- Soft foot on each end of a spraying drone's two landing skids.
- Skid: round aluminium tube, 18 mm outside, its end sawn square and open.
- 136 mm of bare tube lies between the leg's clamp and the tube's end.
- The clamp reaches 12.5 mm below the tube's axis and must stay off the ground.
- Load: 326 N on each foot in a 3.5 g landing; about 93 N standing with a full tank.
- It must not slide or twist off in grass, and should come off by hand when worn.
- Mud, water, farm chemicals, sun.
- Four per drone, 12,000 a year.

The foot has to cushion, grip and lift the clamp. A foam cylinder 42 mm across does all three: it holds the tube's axis 21 mm up, so the clamp stands 8.5 mm clear before the foam is pressed. Whether it stays clear in a 3.5 g landing is to be tested.

It holds by stretch alone. The bore is 15.5 mm on an 18 mm tube, so it needs no glue or band and a worn foot can be pulled off.

The outer end is closed by 8 mm of foam. This covers the sawn edge, keeps mud out of the tube and stops the foot from creeping inward. The bore is 140 mm deep, 4 mm more than the bare tube, so the open end is pushed up snugly against the clamp.

Both outer edges have R3, which keeps them from catching and tearing in stubble. It is foamed in a split mould round a mandrel, which gives the closed end in one step.

CAD program (FreeCAD, mm):

```python
"""Skid foam."""

import FreeCAD as App
import Part
from FreeCAD import Vector

LEG_D = 18
FOAM_D, FOAM_LENGTH, FOAM_END, FOAM_ROUND, FOAM_GRIP = 42, 148, 8, 3, 2.5

foam = Part.makeCylinder(FOAM_D / 2, FOAM_LENGTH)
foam = foam.makeFillet(FOAM_ROUND, [e for e in foam.Edges if isinstance(e.Curve, Part.Circle)])
foam = foam.cut(Part.makeCylinder((LEG_D - FOAM_GRIP) / 2, FOAM_LENGTH - FOAM_END))

result = foam
Part.show(result)
```
